- Job: gives grippers an air port and a signal port in the middle of a robot's turning tool flange, and closes the hollow shaft behind it.
- Seat: the floor of a Ø63 recess, 12 mm deep, with a central bore of Ø26; three M3 threads on Ø42, at 60, 180 and 300°.
- A gripper's centring spigot enters the recess by up to 7 mm and must touch nothing.
- Signal feed-through: M10 × 0.75 panel thread, 12 mm body behind. Air fitting: M5 thread, 8 mm body. Both are screwed in from inside, and their bodies must fit in the bore. The air fitting takes 3.5 mm of its thread; a gripper's own fitting is screwed into the rest from outside.
- The lines behind are coiled with some slack. They are plugged in by hand below the flange before the part is fitted.
- Air at 6 bar, oil mist, frequent changes of gripper.
- Yearly need: 100.

Only 5 mm of the recess is free once a 7 mm spigot is in it, so the flange of this part is 4 mm thick and leaves 8. Its three M3 screws are countersunk, and nothing stands out.

Four millimetres is short for threads that see frequent gripper changes. A boss of Ø25.6 therefore goes 4 mm up into the bore. It makes the threads 8 mm long. The air fitting behind takes 3.5 mm of the M5 thread, which leaves 4.5 for the gripper's: long enough for a like fitting, but bare aluminium wears at every change. That hole is therefore tapped for a stainless wire thread insert, M5 and 7.5 mm long, which ends 0.25 mm under either face. The thread round the insert is 6.04 mm wide and leaves fittings with an 8 mm body a rim of 0.98 mm to seal on, so its edges are deburred but not countersunk. The boss has 0.4 mm of play in the bore and only guides the plate in; the countersunk screws centre it. The ports lie 6 mm to either side of the middle: the two bodies clear each other by 2 mm and both stay inside the 26 mm bore.

A disc with a boss is lathe work, so it is turned from 6061 at Ø52 and then drilled, countersunk and tapped. It is anodised against wear and oil, with the threads masked. Then the insert is wound in and its tang broken off. Once the air is shut off and vented, three screws free the plate, which is then drawn down on its coiled lines for unplugging.

The part in OpenSCAD (millimetres):

```openscad
// Port plate. Carries the tool's two ports flush. The coiled lead and hose in the hollow shaft are drawn out under the flange and plugged to it; then it is screwed into the recess

$fn = 180;

LEAD = 0.5;  // lead-in chamfer
CLEAR = 3.4;  // M3
TUBE_BORE = 26;
TUBE_FLANGE_D = 52;
TUBE_FLANGE_T = 4;
TUBE_BOLTS = [42, [60, 180, 300]];  // bolt circle: diameter, angles
PORT_PLATE_T = 8;
SIGNAL_PORT = [0, -6];
SIGNAL_PORT_D = 10;
AIR_WAY = [0, 6];
AIR_INSERT_D = 6.04;  // the thread that takes an M5 wire thread insert, 7.5 long

boss = TUBE_BORE - 0.4;
top = PORT_PLATE_T - TUBE_FLANGE_T;
edge = 0.3;  // chamfer of the flange
eps = 0.01;

// Holes go down from z = 0 and through the far face.
module plain_hole(d, depth) {
    translate([0, 0, -depth - eps])
        cylinder(d = d, h = depth + 2 * eps);
}

// For ISO 10642.
module countersunk_hole(m, depth) {
    sink = (2.25 * m - CLEAR) / 2;
    plain_hole(CLEAR, depth);
    translate([0, 0, -sink])
        cylinder(r1 = CLEAR / 2, r2 = CLEAR / 2 + sink + eps, h = sink + eps);
}

difference() {
    rotate_extrude()
        polygon([
            [0, -TUBE_FLANGE_T],
            [TUBE_FLANGE_D / 2 - edge, -TUBE_FLANGE_T],
            [TUBE_FLANGE_D / 2, -TUBE_FLANGE_T + edge],
            [TUBE_FLANGE_D / 2, 0],
            [boss / 2, 0],
            [boss / 2, top - LEAD],
            [boss / 2 - LEAD, top],
            [0, top]
        ]);

    for (a = TUBE_BOLTS[1])
        rotate([0, 0, a])
            translate([TUBE_BOLTS[0] / 2, 0, -TUBE_FLANGE_T])
                rotate([180, 0, 0])
                    countersunk_hole(3, TUBE_FLANGE_T);

    translate([SIGNAL_PORT[0], SIGNAL_PORT[1], top])
        plain_hole(SIGNAL_PORT_D, PORT_PLATE_T);

    translate([AIR_WAY[0], AIR_WAY[1], top])
        plain_hole(AIR_INSERT_D, PORT_PLATE_T);
}
```
